When a tracked machine turns, its chain is pushed sideways against the guards beside the rollers. This strip lies inside a guard and takes the rubbing.

- The chain's pins pass in a row, 135 mm apart. They are 28 mm thick, and their ends are 19 mm from the guard's inner face.
- The strip is welded to that face. The guard's straight lower edge is 244 mm long and lies 1 mm below the pins' axis.
- The rails meet the rollers' flanges after 4 mm of side play; the strip should catch the pins at the same moment.
- Side push: up to 26 kN.
- Pins arrive from both ends and must not catch.
- Mud and grit, no lubrication.
- 800 a year.

A thickness of 15 mm leaves 4 mm to the pins, so strip and roller flanges share the push. Flat bar of 20 x 15 mm in S355 has this size already and only needs sawing.

The strip stands on the guard's lower edge and covers the upper half of each pin's end, about 270 mm². The full 26 kN on one pin gives some 96 MPa, which S355 bears.

Its back is 240 mm long. Both ends are mitred, so that a ramp 26 mm long leads the pins in over the 15 mm of thickness. This leaves a flat of 188 mm, longer than the 135 mm between pins, and at least one pin always bears on it.

The model, in FreeCAD:

```python
"""Middle rub strip."""

import math
import FreeCAD as App
import Part
from FreeCAD import Vector

RUB_T, RUB_H, RUB_MITRE, MID_RUB_L = 15, 20, 60, 240  # strips inside the guards catch the pins as the rails meet the rollers' flanges


def symmetric(half):
    """An outline (x, y) completed by its mirror image beyond x = 0."""
    return half + [(-x, y) for x, y in reversed(half)]


RUB_RAMP = RUB_T * math.tan(math.radians(RUB_MITRE))
length = MID_RUB_L

outline = symmetric([(length / 2 - RUB_RAMP, -RUB_T / 2), (length / 2, RUB_T / 2)])
points = [Vector(x, y, -RUB_H / 2) for x, y in outline]
profile = Part.Face(Part.makePolygon(points + points[:1]))
strip = profile.extrude(Vector(0, 0, RUB_H))

result = strip
Part.show(result)
```
